Each arm of a spraying drone folds sideways; this is the fixed half of the joint. Measure from the arm's axis beside the fold pin: x outward, y toward the pin, z up.

- Fixed arm: eight-sided aluminium tube, 36 wide, 33 high, ending at x = -14. M3 threads in its top, bottom and side flats at x = -57 and -30.
- Fold pin: M5, vertical, y = 27. The moving lug on it is 25.6 high and must stop at 112 degrees.
- Moving tube: 30 across, swings away toward +y.
- Lock sleeve: closes round this piece and its moving partner, which fills the +y side. Thread 40 x 5 from x = 16 to 32, then a slight cone.
- Parking clip: knuckle 25.9 high on an M3 bolt at x = -6, y = -27.
- A 9 mm cable bundle passes through.

Rotor lift bends the joint with 49 N m. Expect pesticide and sun. We need 18,000 a year.

The piece joins a socket, two pairs of ears and half a threaded barrel, so I mould it in PA6-GF30; 18,000 a year pays for the slides.

A half-round tongue reaches to x = 52 and cups the tube from the -y side, leaving +y free for the swing. It carries half the thread, which leaves the mould without unscrewing. Under the thread its wall is 3.2 mm.

The socket grips 58 mm of arm. Its walls need draft, which would let the arm rock, so four 5 mm lands without draft bear on the flats with 0.03 mm play. Eight M3 screws pass through them.

The ears stand 26 mm apart at the pin, 0.2 mm clear of each face of the lug. Ribs fan out from the pin, and bosses seat the bolt's head and nut. A rib from ear to ear meets the moving half's heel at 112 degrees. Flange and ears are blended into the socket with 1.2 mm radii, except behind the rib: there, from x = -25 to -10, the fold ears' roots are drawn sharp. They need the same radius, running out at the ears' thin end, before the mould is cut.

The model, in build123d:

```python
"""Inner hinge."""

import functools
from math import atan2, cos, degrees, hypot, radians, sin, tan
from build123d import *

FOLD_OFFSET = 27
DRAFT = 0.7
WALL_ROOT = 1.2
FITTING_ROOT = 1.6
SOCKET_SPLIT = 5
ARM_SECTION = [(18, -4), (18, 4), (9.5, 16.5), (-9.5, 16.5), (-18, 4), (-18, -4), (-9.5, -16.5), (9.5, -16.5)]
ARM_END = -14
SOCKET_SECTION = [(21.4, 0), (21.3, 5), (11.3, 19.8), (-11.3, 19.8), (-21.3, 5), (-21.4, 0), (-21.3, -5), (-11.3, -19.8), (11.3, -19.8), (21.3, -5)]
SOCKET_HALF_W, SOCKET_HALF_H = 21.4, 19.8
HINGE_BACK, HINGE_FACE, HINGE_SCREWS, SPOT_FACE, HINGE_RIM = -72, 0.7, (-57, -30), 0.4, 1
SOCKET_LAND, LAND_PLAY = 5, 0.03  # four lands without draft bear on the inner arm under the screws
TONGUE_END, HINGE_END, HINGE_GAP = 52, 69, 0.3
THREAD_D, THREAD_START, THREAD_END, THREAD_LEAD = 40, 16, 32, 5  # a stub thread of 60 degrees, moulded on both halves from one helix
THREAD_DEPTH = 1.6
THREAD_FLAT = 1.6
THREAD_PLAY = 0.2
SEAT = [(18.15, THREAD_END + 1.2), (17.2, HINGE_END - 1)]  # the cone on which the sleeve wedges both halves
EAR_GAP, EAR_PLAY, CLIP_EAR_TOP, FOLD_BOSS_TOP = 13, 0.2, 17, 21.3
FOLD_STOP = (-10, -6.5)
EAR_POCKETS = [[(-21, 18), (-6.6, 25.6), (-6.2, 31.6)], [(-21, 14.4), (-13.5, 14.4), (-5.6, 22.4), (-6.2, 23.4)],
               [(-10.5, 14.4), (-1.8, 14.4), (-1.8, 20.6), (-4, 21.2)]]  # ribs fan out from the fold pin
CLIP_PIVOT = (-6, -27)
TUBE_D = 30
CUT, KEEP = Mode.SUBTRACT, Mode.INTERSECT
FOOTED = (Align.CENTER, Align.CENTER, Align.MIN)


def turned(point, angle):
    a = radians(angle)
    return (point[0] * cos(a) - point[1] * sin(a), point[0] * sin(a) + point[1] * cos(a))


def oblong(u0, u1, v0, v1, corner=()):
    return [(u0, v0, *corner), (u1, v0, *corner), (u1, v1, *corner), (u0, v1, *corner)]


def crossing(a, b):
    """Where two lines (direction of the normal, distance) meet."""
    (s, d), (t, e) = (radians(a[0]), a[1]), (radians(b[0]), b[1])
    return ((d * sin(t) - e * sin(s)) / sin(t - s), (e * cos(s) - d * cos(t)) / sin(t - s))


def inset(corners, *by):
    """An anticlockwise polygon with its sides moved inward, by each amount in turn."""
    normals = [degrees(atan2(a[0] - b[0], b[1] - a[1])) for a, b in zip(corners, [*corners[1:], corners[0]])]
    sides = [(n, turned(p, -n)[0] - by[k % len(by)]) for k, (n, p) in enumerate(zip(normals, corners))]
    return [crossing(sides[k - 1], side) for k, side in enumerate(sides)]


def outline(corners):
    """A sketch through corners (u, v) or (u, v, radius)."""
    sketch = Face(Wire.make_polygon([p[:2] for p in corners]))
    for radius in sorted({p[2] for p in corners if len(p) > 2}):
        sketch = sketch.fillet_2d(radius, [v for v in sketch.vertices() if any(p[2:] == (radius,) and hypot(v.X - p[0], v.Y - p[1]) < 1e-6 for p in corners)])
    return sketch if sketch.normal_at().Z > 0 else -sketch


def faceted(rings):
    """A solid with flat faces through rings (height, corners) whose sides are parallel."""
    rings = [[(*p, z) for p in corners] for z, corners in rings]
    walls = [[a[k - 1], a[k], b[k], b[k - 1]] for a, b in zip(rings, rings[1:]) for k in range(len(a))]
    return Solid(Shell([Face(Wire.make_polygon(w)) for w in (rings[0], *walls, rings[-1])])).fix()


def stepped(corners, *levels):
    """A drafted prism through levels (height, inset)."""
    return faceted([(z, inset(corners, by)) for z, by in levels])


def drafted(sketch, up, down=0, draft=DRAFT):
    """A sketch extruded up and down from its parting line."""
    sides = []
    for height in filter(None, (up, -down)):
        side = prism(sketch, 0, height)
        walls = side.faces().sort_by(Axis.Z)[1:-1]
        sides.append(side.draft(walls, Plane.XY, draft if height > 0 else -draft))
    return sides[0].fuse(sides[1]) if up and down else sides[0]


def prism(sketch, start, end):
    return Solid.extrude(Pos(0, 0, start) * sketch, (0, 0, end - start))


def revolved(profile):
    """A profile of (radius, height) revolved about z."""
    return Solid.revolve(Plane.XZ * outline(profile), 360, Axis.Z)


def peg(diameter, start, end, end_diameter=None):
    return revolved([(0, start), (diameter / 2, start), ((end_diameter or diameter) / 2, end), (0, end)])


def sharp_edges(shape, inside=False, least=30):
    """The outside or inside corners at which a shape's faces turn by so many degrees or more."""
    first, found = {}, []
    for face in shape.faces():
        for edge in (e for e in face.edges() if e.length > 1e-3):
            normal = face.normal_at(edge @ 0.5)
            other = first.setdefault(edge, normal)
            if normal.get_angle(other) > least and (normal.cross(other).dot(edge % 0.5) < 0) == inside:
                found.append(edge)
    return found


def rounded_sides(block, radius):
    """A prism along z with the edges between its sides rounded."""
    box = block.bounding_box()
    return block.fillet(radius, [e for e in block.edges() if box.min.Z + 0.1 < (e @ 0.5).Z < box.max.Z - 0.1])


ALONG_X, ALONG_Y = Plane.YZ.location, Plane.XZ.location  # sketch planes (y, z) and (x, z)
HINGE_SEATS = [Pos(x, 0) * Rot(a, 0, 0) * Pos(0, 0, (SOCKET_HALF_W if a % 180 else SOCKET_HALF_H) - SPOT_FACE)
               for a in (0, 90, 180, 270) for x in HINGE_SCREWS]


def thread_turns(root, toward, shift=0):
    """The turns of the lock thread's groove about z, from its root's radius outward (1) or inward (-1)."""
    depth = THREAD_DEPTH + 0.5
    foot, mouth = THREAD_FLAT / 2, THREAD_FLAT / 2 + depth * tan(radians(30))
    section = outline([(root, -foot), (root + toward * depth, -mouth), (root + toward * depth, mouth), (root, foot)])
    turn = Solid.sweep(Plane.XZ * section, Edge.make_helix(THREAD_LEAD, THREAD_LEAD, root), is_frenet=True)
    return [Pos(0, 0, z + shift) * Rot(0, 0, 45) * turn for z in range(THREAD_START - THREAD_LEAD, THREAD_END, THREAD_LEAD)]


@functools.cache
def hinge_barrel():
    """The threaded barrel that the two hinge halves share, along x."""
    root, crest = SEAT[0][0], THREAD_D / 2 - THREAD_PLAY
    with BuildPart() as barrel:
        add(revolved([(0, -1), (root, -1), (root, THREAD_START - 1.2), (crest, THREAD_START), (crest, THREAD_END), *SEAT, (SEAT[1][0] - 0.8, HINGE_END), (0, HINGE_END)]))
        for turn in thread_turns(crest - THREAD_DEPTH, 1):
            add(turn, mode=CUT)
    return ALONG_X * barrel.part


def ear_gap(side, start=-40, end=12):
    """The room between a pair of ears, opening toward their side."""
    return Rot(-90 * side, 0, 0) * stepped(oblong(start, end, -EAR_GAP, EAR_GAP), (0, 0.27), (3 * FOLD_OFFSET, -0.54))


def hinge_socket():
    """The inner arm's socket with its lead-in, shoulder and cable way."""
    with BuildPart() as room:
        add([stepped(ARM_SECTION, (HINGE_BACK, -1.1), (HINGE_BACK + 1.5, -0.2)), rounded_sides(stepped(ARM_SECTION, (HINGE_BACK, -0.63), (ARM_END, -0.1)), FITTING_ROOT)])
        for angle in range(0, 360, 90):
            flat = (ARM_SECTION[2][1] if angle % 180 else ARM_SECTION[0][0]) + LAND_PLAY
            land = outline([(flat + 1.2, HINGE_BACK), (flat + 1.2, ARM_END), (flat, ARM_END), (flat, HINGE_BACK + 2.5)])
            add(Rot(0, 0, angle) * ALONG_Y * prism(land, -SOCKET_LAND / 2, SOCKET_LAND / 2), mode=CUT)
        add(rounded_sides(stepped(ARM_SECTION, (ARM_END, 0.9), (-2.6, 1.05)), FITTING_ROOT))
        add(peg(TUBE_D + 0.4, -3, 9, TUBE_D + 0.1))
    return ALONG_X * room.part


x, y = CLIP_PIVOT
with BuildPart() as ears:
    add(Pos(0, 0, EAR_GAP - 1) * drafted(outline([(-25, 8), (0.2, 8), (0.2, 18.5), (8, 21, 4), (8, 35, 7), (-6, 35, 7), (-25, 17)]),
                                         SOCKET_HALF_H - EAR_GAP + 1, draft=1.5))
    for pocket in EAR_POCKETS:
        add(stepped(pocket, (EAR_GAP + 3, 0.15), (SOCKET_HALF_H, 0)), mode=CUT)
    add(Pos(0, 0, EAR_GAP - 1) * drafted(outline([(x - 10, -10), (x - 5, y - 5.5, 4.5), (x + 5.5, y - 5.5, 4.5), (x + 5.5, -10)]), CLIP_EAR_TOP - EAR_GAP + 1, draft=1.5))
    add(Pos(0, FOLD_OFFSET) * peg(10, SOCKET_HALF_H, FOLD_BOSS_TOP, 9.6))
    add([ear_gap(1), ear_gap(-1)], mode=CUT)
    mirror(about=Plane.XY)
with BuildPart() as tongue:
    add(hinge_barrel())
    # the tongue's root is blended into the flange
    root, foot = SEAT[0][0], HINGE_FACE - 0.3
    add(ALONG_X * revolved([(0, -1), (root + 2, -1), (root + 2, foot), (root, foot, FITTING_ROOT), (root, foot + 2), (0, foot + 2)]))
    add(ALONG_Y * stepped(oblong(-5, TONGUE_END, -30, 30), (HINGE_GAP / 2, 0), (30, 0.5)), mode=KEEP)
    add(ALONG_X * peg(TUBE_D, -2, HINGE_END), mode=CUT)
with BuildPart() as flange:
    add(stepped(oblong(-2.8, HINGE_FACE, -22, 22), (-20.5, 0.25), (0, 0), (20.5, 0.25)))
    add(prism(outline([(-2.5, -23), (HINGE_FACE, -23), (HINGE_FACE - 0.45, 23), (-2.5, 23), (-2.8, 0)]), -21, 21), mode=KEEP)
with BuildPart() as hinge:
    add(ALONG_X * prism(outline(SOCKET_SECTION), HINGE_BACK, -1))
    add([ears.part, flange.part, tongue.part])
    # a raised rim stiffens the socket's mouth
    add(ALONG_X * stepped(SOCKET_SECTION, (HINGE_BACK, 0), (HINGE_BACK + 0.4, -HINGE_RIM), (HINGE_BACK + 4, -HINGE_RIM), (HINGE_BACK + 5, 0)))
    # a rib from ear to ear stops the folded arm's heel
    add(Rot(-90, 0, 0) * stepped(oblong(*FOLD_STOP, -EAR_GAP - 1, EAR_GAP + 1), (12, -0.2), (SOCKET_HALF_W, 0)))
    # flange, rib and ears are blended into the socket's sides; behind the rib the corners stay sharp
    for side, start in ((1, FOLD_STOP[1] - 0.1), (-1, x - 10)):
        middles = [(e, e @ 0.5) for e in sharp_edges(hinge.part, inside=True, least=40)]
        fillet([e for e, at in middles if start < at.X < -2 and side * at.Y > TUBE_D / 2 and SOCKET_SPLIT < abs(at.Z) < EAR_GAP + EAR_PLAY], WALL_ROOT)
    # a spare round pad on top, between the screws
    add(Pos(sum(HINGE_SCREWS) / 2, 0) * peg(13, SOCKET_HALF_H, FOLD_BOSS_TOP, 12.4))
    add(hinge_socket(), mode=CUT)
    with Locations(*HINGE_SEATS):
        Cylinder(1.7, 12, mode=CUT)
        Cylinder(3.1, 2, align=FOOTED, mode=CUT)
    with Locations((0, FOLD_OFFSET)):
        Hole(2.55)
    with Locations(CLIP_PIVOT):
        Hole(1.55)

result = hinge.part
```
